Eight round holes in the forearm casting let a screwdriver through during assembly. Afterwards they must be closed against steam and drips, and now and then opened again.

Each hole is 7.5 mm across and goes through a wall that is about 4.3 mm thick, measured along the hole. Both faces of the wall lean 30° from square to the hole; at four of the holes a flat cuts off one edge of the outer face, up to 1.2 mm deep. The outer face is the datum: at full bend the wrist passes it with 1.7 mm to spare, so nothing may stand out by more than 1 mm. Inside there is room, but behind two of the holes with a flat a servo stands only 5.4 mm from the outer face, measured along the hole.

No pressure, only handling and vibration. The arm carries hot coffee, so expect warm, wet air. 480 a year.

A plain slice of rubber cord does this, held by its own squeeze. It needs no rim, which would only stand out toward the wrist. EPDM bears steam and warm water.

The cord is 8 mm thick for the 7.5 mm hole. That 0.5 mm of squeeze seals and holds it, and a blunt tool still pushes it out. At the two holes with the servo close behind, the servo must come out first; it blocks the screwdriver's way there too.

The slice is 4.5 mm long, the wall plus a little. Squeezed into the hole it grows to about 4.5 x (8 / 7.5)² = 5.1 mm, so it must not be cut longer, or it presses on the servo. A square-cut end would stand out by up to 8 / 2 x tan 30° = 2.3 mm on one side and hit the wrist. So both ends are cut at 30°, parallel to each other, and the outer one lies level with the slanted face once the plug is turned to match it. At the four holes with a flat, an end cut only to the slant would still stand 1.2 mm out of the flat, 0.2 mm more than allowed. So the point of each end is cut off square, 2.25 + 7.5 / 2 x tan 30° - 1.2 = 3.2 mm from the middle of the slice, which is level with the flat. With both points off, either end can go outward, and one plug suits all eight holes. At the four without a flat it leaves a dip up to 1.2 mm deep, and still fills 4.3 - 1.2 = 3.1 mm of the wall there. A mitre box with a slanted and a square slot guides the cuts, and 480 a year are quickly cut by hand without a mould.

The model, in CadQuery:

```python
"""Throat plug. A slice of rubber cord, cut to the slant of the wall that it closes.

x runs outward along the hole. The origin is the middle of the slice, so the brief's datum, the outer face, crosses the axis at x = 2.25.
"""

import math
import cadquery as cq

THROAT_SLANT = 30
THROAT_PLUG = (8, 4.5)  # rubber plugs for the driver's holes: diameter, length
PLUG_POINT = 3.2  # from the middle of the slice to where its points are cut off square, level with the flat at four of the holes

d, length = THROAT_PLUG
lean = d * math.tan(math.radians(THROAT_SLANT))

cord = cq.Workplane("YZ").workplane(offset=-PLUG_POINT).circle(d / 2).extrude(2 * PLUG_POINT)
wall = (
    cq.Workplane("XY")
    .workplane(offset=-d)
    .polyline([(i * length / 2 - j * lean, j * d) for i, j in ((-1, -1), (1, -1), (1, 1), (-1, 1))])
    .close()
    .extrude(2 * d)
)

result = cord.intersect(wall)
```
